This rod runs right through a fixed hydraulic cylinder and pulls a grinder's table to and fro over 560 mm at up to 25 m/min. It slides in guide bands and seals for 25 mm in the two cylinder heads, whose outer faces are 390 mm either side of the cylinder's middle, and carries at its own middle a piston bored 25 mm with a 6 mm cross hole; measured from the table's middle, the table's two brackets, with 17 mm holes, stand at 800 to 822 mm on each side, and the table's end walls begin at 844 mm. If a reversal is missed the end cushion may load the rod with about 5 kN, an estimate still to be tested, oil is inside and coolant mist outside, and 300 rods are made a year.

One rod tied to the table at both ends gives the piston equal areas, and so equal speeds both ways. It is C45 bar, ground and hard-chromed, because its surface runs through the seals at every stroke; only the ends are turned.

The full 25 mm diameter is 1594 mm long, and a chamfer at each end leads on to the bracket. At the end of travel this chamfer is still 127 mm from the cylinder head, so no step reaches a seal in work. At assembly, though, the heads' seals are pushed on over the shoulders, where a sharp 25 mm edge could cut them. So each shoulder has a lead-in chamfer 3 mm long at 20° to the axis, with its edges polished smooth; that leaves a face 22.8 mm across for the bracket.

The ends drop to 16 mm, which leaves 1 mm of play in the bracket holes for lining up. Each is 42 mm long: 22 mm for the bracket, 14.8 mm for an M16 nut and 5.2 mm over, ending 2 mm short of the table's wall. The thread starts 4 mm inside the bracket, so the nut can draw it against the shoulder.

The thread is the weakest section: 5000 N / 157 mm² = 32 MPa. The 6 mm pin hole leaves about 340 mm².

CAD program (CadQuery, mm):

```python
"""Piston rod."""

import cadquery as cq

ROD_D = 25
ROD_HALF = 800
LEAD_IN, FACE_D = 3, 22.8  # 20 degrees to the axis

# A shaft along z, with a chamfered journal at each end
piece = (
    cq.Workplane("XY")
    .cylinder(2 * (ROD_HALF - LEAD_IN), ROD_D / 2)
    .cylinder(2 * (ROD_HALF + 42), 16 / 2)
    .faces("<Z or >Z")
    .edges()
    .chamfer(1)
)

# Lead-in chamfer on each shoulder, for the heads' seals; its edges are polished
for side in (-1, 1):
    start = cq.Vector(0, 0, side * (ROD_HALF - LEAD_IN))
    piece = piece.union(cq.Solid.makeCone(ROD_D / 2, FACE_D / 2, LEAD_IN, start, cq.Vector(0, 0, side)))

# Cross bore
piece = piece.cut(cq.Workplane("YZ").circle(6 / 2).extrude(ROD_D, both=True))

result = piece
```
